- A non-return flap for the jet outlet of a pool cleaner. The jet must lift it; when its pump stops it must close by itself and be held shut by suction.
- Datum: the hinge axis, level, 3.7 mm in front of the outlet wall. The wall leans back 16° at the top and goes on above the axis.
- Grille in the wall: 62 mm wide, from 10 to 32 mm below the axis.
- Hinge: two fixed knuckles, 6 mm wide, centred 12 mm either side of the middle, bored 2.3 mm for 2 mm knurled pins, 10 mm long.
- It should open 80° or more, but not so far that it stays open.
- Jet about 85 L/min; suction up to 3.6 kPa.
- Under water, chlorine and sun. 60,000 a year.

Closing without a spring under water needs a material heavier than water. Acetal is, and it also holds a pressed-in steel pin well; polypropylene would float open. A UV-stabilised copolymer is injection moulded; it stands chlorinated water better than the homopolymer.

- **Plate:** 68 mm wide, down to 37 mm below the axis, and 2.3 mm thick. It overlaps the grille by 3 mm at each side and 5 mm at the foot, and its back lies flat on the wall. Full suction on the grille is 0.0036 x 62 x 22 = 4.9 N, spread over the bars behind it.
- **Lugs:** two, 4.7 mm wide, stand just outside the knuckles with 0.3 mm of play. Their 1.98 mm bores grip the pins' knurls, so the pins turn in the knuckles.
- **Open stop:** a heel on each lug, 4.1 mm above the axis, meets the structure behind it before the flap can tip over, so it always falls back.
- **Edges:** a 0.8 mm radius on the front.

CAD program (build123d, mm):

```python
"""Outlet flap, drawn shut. The hinge axis is x, through the origin; z runs up the leaning wall and -y out of it. The heels of its lugs meet the wall behind them, and from there it falls shut."""

from math import hypot
from build123d import *

HINGE_OUT = 3.7
KNUCKLE_X = 12
KNUCKLE_W = 6
FLAP_W, FLAP_L, FLAP_T, FLAP_PIN = 68, 37, 2.3, 2
LUG_W, LUG_R, HEEL = 4.7, 2.8, 4.1
CUT = Mode.SUBTRACT


def whole(half):
    """A symmetric outline from its +x half."""
    return [*half, *((-x, y, r) for x, y, r in reversed(half) if x)]


def outline(corners, z=0, inset=0):
    """The wire through corners (x, y, radius), anticlockwise, moved inward by inset (one value, or one for the side after each corner)."""
    count = len(corners)
    insets = inset if isinstance(inset, list) else [inset] * count
    spots = [Vector(x, y, z) for x, y, _ in corners]
    ways = [(spots[(k + 1) % count] - spots[k]).normalized() for k in range(count)]
    arcs = []
    for k in range(count):
        a, b, da, db = ways[k - 1], ways[k], insets[k - 1], insets[k]
        turn = a.cross(b).Z
        tip = spots[k] + (b * da - a * db) / turn
        if not corners[k][2]:
            arcs.append([tip])
            continue
        r = max(corners[k][2] - min(da, db, key=abs) * (1 if turn > 0 else -1), 0.3)
        run = r * abs(turn) / (1 + a.dot(b))
        arcs.append([tip - a * run, tip + (b - a).normalized() * (hypot(r, run) - r), tip + b * run])
    edges = []
    for arc, following in zip(arcs, arcs[1:] + arcs[:1]):
        edges += [Edge.make_three_point_arc(*arc)] if len(arc) > 1 else []
        edges.append(Edge.make_line(arc[-1], following[0]))
    return Wire(edges)


def rod(d, x0, x1, y=0, z=0):
    return Solid.make_cylinder(d / 2, abs(x1 - x0), Plane((min(x0, x1), y, z), z_dir=(1, 0, 0)))


lug_from = KNUCKLE_X + KNUCKLE_W / 2 + 0.3
with BuildPart() as flap:
    with BuildSketch(Plane.XZ.offset(-HINGE_OUT)):
        add(Face(outline(whole([(FLAP_W / 2, -FLAP_L, 5), (FLAP_W / 2, -4, 5), (lug_from + LUG_W + 2, -2, 10)]))))
    extrude(amount=FLAP_T)
    fillet(flap.faces().sort_by(Axis.Y)[0].edges(), 0.8)
    with Locations((-KNUCKLE_X, 0, 0), (KNUCKLE_X, 0, 0)):
        Box(KNUCKLE_W + 0.6, 12, 14, mode=CUT)
    with BuildSketch(Plane.YZ.offset(lug_from)):
        Circle(LUG_R)
        Polygon((-LUG_R, -2.6), (2.2, -7), (LUG_R, -7), (LUG_R, 0), (1.2, LUG_R - 0.3), (0.8 - LUG_R, HEEL), (-LUG_R, HEEL), align=None)
    lug = extrude(amount=LUG_W)
    mirror(lug, Plane.YZ)
    add(rod(FLAP_PIN - 0.02, -25, 25), mode=CUT)

result = flap.part
```
